The highest piece of a prison patrol robot shields its main laser sensor from above.

Lengths run rearward from the sensor's axis, heights from the floor:
- The sensor is 102 mm across and its top is at 1,548 mm. It looks out sideways, so nothing may stand beside or ahead of it.
- A hollow post behind it carries the hood at 1,552 mm. The post begins at 60 mm and ends at 237. It is 120 mm wide, with side walls of 3 mm aluminium whose upper edges are welded to the hood.
- Someone may lean on the hood with 300 N anywhere, also at its front tip. It must not touch the sensor.
- It should shade the sensor from rain and high sun, and offer no sharp edge to a hand.
- Outdoors all year. Three a year.

Carried only from behind, the hood is a cantilever with 4 mm to spare over the sensor. A solid slab is the plainest answer: 18 mm of 6061-T6, milled, 122 mm wide and 336 long. It reaches 99 mm ahead of the sensor's axis, 48 beyond its edge.

At the tip, 300 N acts 159 mm ahead of the post: 48 Nm on a 122 x 18 mm section, about 7 MPa. The slab itself bends by only 0.1 mm, which leaves nearly the whole gap for the post's own give.

Welding is the difficulty, since 18 mm of aluminium draws the heat away from a 3 mm wall. I mill a pocket into the underside above the post, 110 x 160 mm and 12 deep. That leaves a 6 mm rim along each side, right over the post's walls, which heats up with them. Ahead of the post the slab stays solid, where it bends most.

A 4 mm chamfer runs round the top. That alone would leave the lower edge and the four upright corners square, and sharp to a hand. So the two front corners are rounded to 10 mm, and the lower edge to 2 mm along the front and both sides. The post's walls stand 1 mm inside the hood's sides, so 2 of their 3 mm still meet the flat underside; the weld fills the groove that the rounding leaves over the rest, 0.3 mm at most. The two rear corners get only a 1 mm bevel, since the post's walls end just inside them. The rear lower edge stays square, because the post's rear wall closes against it.

CAD program (CadQuery, mm):

```python
"""Lidar hood. The origin is the middle of its underside, 69 behind the sensor's axis and 1552 above the floor; y runs rearward.
HOOD_YS counts from the robot's own zero, 228 behind that axis; HOOD_LOW and HEIGHT count from the floor."""

import cadquery as cq

HOOD_X = 61
HOOD_YS = (-327, 9)
HOOD_LOW = 1552
HEIGHT = 1570
HOOD_CHAMFER = 4
FRONT_ROUND, LOWER_ROUND, REAR_BEVEL = 10, 2, 1  # no sharp edge to a hand
HOOD_POCKET, POCKET_AT = (110, 160, 12, 10), (0, 79)  # width, length, depth, corner


def slab(w, l, h):
    return cq.Workplane("XY").box(w, l, h, centered=(True, True, False))


length, thickness = HOOD_YS[1] - HOOD_YS[0], HEIGHT - HOOD_LOW

hood = (
    slab(2 * HOOD_X, length, thickness)
    .edges("|Z and <Y").fillet(FRONT_ROUND)
    .faces(">Z").edges().chamfer(HOOD_CHAMFER)
    .faces("<Z").edges("not >Y").fillet(LOWER_ROUND)  # all but the rear edge, which the post's rear wall meets
)

# the rear corners, as far in as the post's side walls allow
bevels = (
    cq.Workplane("XY")
    .pushPoints([(s * HOOD_X, length / 2) for s in (1, -1)])
    .polygon(4, 2 * REAR_BEVEL)
    .extrude(thickness)
)

# leaves a rim thin enough to weld to the post's side walls
width, depth_y, depth, corner = HOOD_POCKET
pocket = slab(width, depth_y, depth).edges("|Z").fillet(corner).translate((*POCKET_AT, 0))

result = hood.cut(bevels).cut(pocket)
```
